- Joins a vibrator motor to the flexible shaft below it, and carries both. Datum: the motor's lower face, on the shaft axis; depths go down.
- Motor: a 40 mm spigot, 3 mm long; four M5 screws on a 58 mm circle.
- Shaft coupling: 18 mm across, reaches 39 mm down and floats 5 mm.
- Hose ferrule: 26 mm, enters 32 mm from below up to a shoulder; its ring groove is 18 mm above that shoulder. A bought M12 x 1.5 index plunger, 20 mm long with a 14 mm hexagon, locks it.
- Carrier: a bracket with a 50.1 mm gap, its back 60 mm behind the axis. M6 screws enter from both sides, 49 mm behind the axis, at 21 and 56 mm depth.
- Load: 400 N hose pull, constant shaking, slurry. The shaft turns at 12,000 rpm. Weight counts, as all this hangs on a boom.
- 120 a year.

Height adds up from the contents: 39 mm of coupling, 6 mm for its float and 32 mm of ferrule make 77 mm.

The body is a 76 mm cylinder with a 50 mm wide tongue that fills the bracket's gap. On the 58 mm circle, that diameter leaves 6.5 mm of metal on each side of the M5 threads. Fillets of 10 mm join tongue and cylinder, where the hose's pull bends the part.

It is milled from 6061, which keeps the weight at the boom's end down. The motor's 40 mm register and the 26 mm ferrule bore are cut in one set-up, because the shaft runs at 12,000 rpm through both.

The plunger screws in radially from a flat 36 mm off the axis. The flat is 24 mm wide and seats its hexagon, and 23 mm of metal behind it holds the 20 mm thread. Edges are tumbled and the part anodised.

The model, in build123d:

```python
"""Coupling housing."""

from math import cos, radians, sin
from build123d import *

COARSE = {3: 0.5, 4: 0.7, 5: 0.8, 6: 1, 8: 1.25, 10: 1.5, 12: 1.75, 14: 2, 16: 2}  # ISO 261 pitches
HOUSING_R = 38
HOUSING_H = 77
TONGUE_W = 50
TONGUE_L = 60
PLUNGER_X = 36
PLUNGER_Z = -59
MOUNT_SIDE_X = -49
MOUNT_SIDE_Z = (-21, -56)
PLUNGER_FLAT = 0.5 - HOUSING_H / 2  # the top of the flat that the plunger seats on
SHIELD_SCREW_R = 29
SPIGOT = 40
FERRULE_D = 26
X, Y, Z = Vector(1, 0, 0), Vector(0, 1, 0), Vector(0, 0, 1)
DOWN = (Align.CENTER, Align.CENTER, Align.MAX)
LOW = (Align.MIN,) * 3
SIDES = (-1, 1)


def aim(spot, way):
    """A place at spot whose z points that way."""
    return Location(Plane(spot, z_dir=way))


def polar(r, angle):
    return r * cos(radians(angle)), r * sin(radians(angle))


def holes(d, depth, way, *spots):
    """Holes in a face that looks that way."""
    with Locations(*[aim(s, way) for s in spots]):
        Cylinder(d / 2, depth, align=DOWN, mode=Mode.SUBTRACT)


def tapped(size, depth, way, *spots):
    """Blind threads, drilled three pitches deeper."""
    holes(size, depth, way, *spots)
    holes(size - COARSE[size], depth + 3 * COARSE[size], way, *spots)


def block(x, y, z, mode=Mode.ADD):
    """A box between the limits x, y and z."""
    with Locations((min(x), min(y), min(z))):
        Box(abs(x[1] - x[0]), abs(y[1] - y[0]), abs(z[1] - z[0]), align=LOW, mode=mode)


SHIELD_SCREWS = [polar(SHIELD_SCREW_R, a) for a in (0, 90, 180, 270)]

with BuildPart() as housing:
    with BuildSketch() as plan:
        Circle(HOUSING_R)
        Rectangle(TONGUE_L, TONGUE_W, align=(Align.MAX, Align.CENTER))
        fillet(plan.vertices().filter_by_position(Axis.X, -HOUSING_R, 0), 10)
    extrude(amount=-HOUSING_H)
    block((PLUNGER_X, HOUSING_R), (-HOUSING_R, HOUSING_R), (-HOUSING_H, PLUNGER_FLAT), Mode.SUBTRACT)
    holes(SPIGOT, 4, Z, (0, 0, 0))
    holes(FERRULE_D, HOUSING_H, Z, (0, 0, 0))
    tapped(5, 16, Z, *[(x, y, 0) for x, y in SHIELD_SCREWS])
    holes(12, PLUNGER_X, X, (PLUNGER_X, 0, PLUNGER_Z))
    for side in SIDES:
        tapped(6, 12, side * Y, *[(MOUNT_SIDE_X, side * TONGUE_W / 2, z) for z in MOUNT_SIDE_Z])

result = housing.part
```
